Design the top plate of a heat press's base, 300 a year. It lies on two 50 mm wide box beams that run forwards from the column's axis at 35° to either side. The column's foot, 132 mm across, sits on it at that axis with six M10 bolts on a 55 mm radius, 54° apart, the gap facing forwards. Two cast platens sit 217 mm left and right of the axis and 310 mm in front. Each rests on 10 mm ribs centred 62 mm to the sides and 55 mm to front and rear of its middle, and takes M8 bolts from below at 62 mm to each side. Two 20 mm posts pass through, 77 mm left and 11 mm behind, and 135 mm left and 20 mm behind. Clamping pushes one platen down with 5 kN, pulls the column up with 5 kN and 1,890 N·m, and stretches the plate along that beam with up to 34 kN. Both platens must lie level and square to the column.

Levelness decides the process. Welding to the beams pulls any plate out of true, so the column's seat and both platen seats are on one face, milled in one cut after welding. The plate is laser cut from S355 and finishes 11 mm thick.

It runs in one piece from the column to the platens, so no plate edge crosses the loaded beam. The legs are 58 mm wide, 4 mm more than the beam on each side for the weld, and see 34,000 / (58 × 11) = 53 MPa. All six roots, where the legs and the posts' ear meet the round under the column, have a 10 mm radius. Each clamping stretches the leg on its side, and a crack could start at a sharp corner there.

Each seat is 156 × 220 mm. That reaches 11 mm past the side ribs, so all four inner rib crossings are supported. The platen bolts pass through 9 mm holes.

The column's bolts screw into the plate itself, because the beams below leave no way to reach a nut at the front ones. Eleven millimetres gives an M10 thread a full diameter of engagement.

The part in FreeCAD (millimetres):

```python
"""Pedestal. The beams' top flange. It carries the column and both platens on one face, which is milled after welding."""

from math import asin, atan2, cos, degrees, hypot, radians, sin
import FreeCAD as App
import Part
from FreeCAD import Vector

REACH, SWING = 378, 35  # column's axis to each platen's middle; the beams' angle to either side
STATION_X, COLUMN_Y = REACH * sin(radians(SWING)), REACH * cos(radians(SWING))
BEAM = 50
PEDESTAL_T = 11
SEAT_W = 156
SEAT_D = 220
SEAT_BOLT_X = 62
FLANGE_D = 132
FLANGE_BOLT_R = 55
TIE_X, TIE_Y = -135, 20  # the outer post, from the column's axis
POST_D, POST_ANGLE, STOP_R = 20, degrees(atan2(TIE_Y, TIE_X)), 78  # both posts' diameter and direction; the inner post's distance from the axis
STOP_AT = (STOP_R * cos(radians(POST_ANGLE)), STOP_R * sin(radians(POST_ANGLE)))
SEAT_BOSSES = [(-SEAT_BOLT_X, 0), (SEAT_BOLT_X, 0)]
ORIGIN, UP = Vector(0, 0, 0), Vector(0, 0, 1)


def ring(radius, count, start=0, step=None):
    angles = [radians(start + i * (step or 360 / count)) for i in range(count)]
    return [(radius * cos(a), radius * sin(a)) for a in angles]


PEDESTAL_BOLTS = ring(FLANGE_BOLT_R, 6, -45, 54)


def holes(d, points):
    return [Part.makeCylinder(d / 2, PEDESTAL_T, Vector(x, y, 0)) for x, y in points]


def pedestal_outline(reach):
    """Round under the column, with a leg along each beam and an ear for the two posts."""
    leg_w, ear_w = BEAM + 8, POST_D + 24
    leg = Part.makeBox(reach, leg_w, PEDESTAL_T, Vector(0, -leg_w / 2, 0))
    legs = [leg.rotated(ORIGIN, UP, a) for a in (-90 - SWING, -90 + SWING)]

    ear_l, ear_r = hypot(TIE_X, TIE_Y), ear_w / 2
    a, b = Vector(0, -ear_r, 0), Vector(ear_l, -ear_r, 0)
    c, d = Vector(ear_l, ear_r, 0), Vector(0, ear_r, 0)
    ear_wire = Part.Wire([
        Part.LineSegment(a, b).toShape(),
        Part.Arc(b, Vector(ear_l + ear_r, 0, 0), c).toShape(),
        Part.LineSegment(c, d).toShape(),
        Part.LineSegment(d, a).toShape(),
    ])
    ear = Part.Face(ear_wire).extrude(Vector(0, 0, PEDESTAL_T)).rotated(ORIGIN, UP, POST_ANGLE)

    body = Part.makeCylinder(FLANGE_D / 2, PEDESTAL_T).multiFuse(legs + [ear]).removeSplitter()

    # all six roots are rounded, as a crack could start at a sharp one
    leg_a, ear_a = degrees(asin(leg_w / FLANGE_D)), degrees(asin(ear_w / FLANGE_D))
    roots = [
        -90 - SWING - leg_a,
        -90 - SWING + leg_a,
        -90 + SWING - leg_a,
        -90 + SWING + leg_a,
        POST_ANGLE - ear_a,
        POST_ANGLE + ear_a,
    ]
    corners = []
    for a in roots:
        x, y = FLANGE_D / 2 * cos(radians(a)), FLANGE_D / 2 * sin(radians(a))
        root = Vector(x, y, PEDESTAL_T / 2)
        corners.append(min(body.Edges, key=lambda e: e.CenterOfMass.distanceToPoint(root)))
    body = body.makeFillet(10, corners)
    return body.cut(holes(POST_D + 0.4, [STOP_AT, (TIE_X, TIE_Y)]))


SEATS = [(i * STATION_X, -COLUMN_Y) for i in (-1, 1)]
SEAT_HOLES = [(x + dx, y + dy) for x, y in SEATS for dx, dy in SEAT_BOSSES]

seats = []
for x, y in SEATS:
    seat = Part.makeBox(SEAT_W, SEAT_D, PEDESTAL_T, Vector(x - SEAT_W / 2, y - SEAT_D / 2, 0))
    uprights = [e for e in seat.Edges if e.BoundBox.ZLength > PEDESTAL_T / 2]
    seats.append(seat.makeFillet(8, uprights))

result = (
    pedestal_outline(REACH)
    .multiFuse(seats)
    .removeSplitter()
    .cut(holes(10, PEDESTAL_BOLTS) + holes(9, SEAT_HOLES))
)
Part.show(result)
```
